Background: the ends of a magnet coil's fine wire have to reach a circuit board above it, through a stiff post that can be soldered twice.

Heights are from the top of the plastic pillar that holds the part.
- Pillar: a blind hole 0.99 mm in diameter and 3.5 mm deep. The part is pressed in and must stop at a definite height.
- Coil wire, 0.28 mm, is wrapped round it from 1.3 to 3.3 mm and dipped in solder.
- Board: 1.6 mm thick, underside at 4.5 mm, hole 1.2 mm; soldered on its top.
- A plastic lid lies at 11.3 mm.
- Current: 0.18 A continuous, 0.9 A for 80 ms.
- 100,000 a year, two in each product.

A round pin of 1 mm wire suits both holes and carries 0.9 A easily: 0.79 mm² means 1.1 A/mm². Brass heads well and, once tinned, takes solder at the wrap and at the board.

The pin is 10.7 mm long. Of that, 3.2 mm sits in the pillar and 7.5 mm stands above it, which brings the tip 1.4 mm through the board for a sound joint and leaves 3.8 mm to the lid.

A bead 1.6 mm across and 0.5 mm high seats on the pillar's top and sets the height. It ends well below the wrap. The foot stops 0.3 mm short of the hole's bottom: if it were just as long as the hole is deep, 3.5 mm, a shallow hole or scraped plastic at its bottom would hold the bead off the pillar. Heading forms the bead and the points in one blow without waste, which fits 100,000 a year better than turning such a thin part. Both ends have 0.2 mm chamfers, to enter the pillar and find the board's hole. The foot is knurled afterwards, so that it grips the plastic when the solder's heat softens it.

CAD program (FreeCAD, mm):

```python
"""Coil terminal. z = 0 is the tip of its foot, 3.2 mm below the pillar's top and 0.3 mm off the hole's bottom.

POST_TOP (the pillar's top) and TERMINAL_Z (the foot's tip) are heights above the coil's axis.
"""

import FreeCAD as App
import Part
from FreeCAD import Vector

FLANGE = 31
TERMINAL_D = 1
TERMINAL_L = 10.7
TERMINAL_Z = 12.3
TERMINAL_POINT = 0.2
BEAD_D = 1.6
BEAD_H = 0.5
POST_TOP = FLANGE / 2

terminal = Part.makeCylinder(TERMINAL_D / 2, TERMINAL_L)
ends = [e for e in terminal.Edges if isinstance(e.Curve, Part.Circle)]
terminal = terminal.makeChamfer(TERMINAL_POINT, ends)

# seats on the pillar, above the foot, whose knurl isn't drawn
bead = Part.makeCylinder(BEAD_D / 2, BEAD_H, Vector(0, 0, POST_TOP - TERMINAL_Z))

result = terminal.fuse(bead).removeSplitter()
Part.show(result)
```
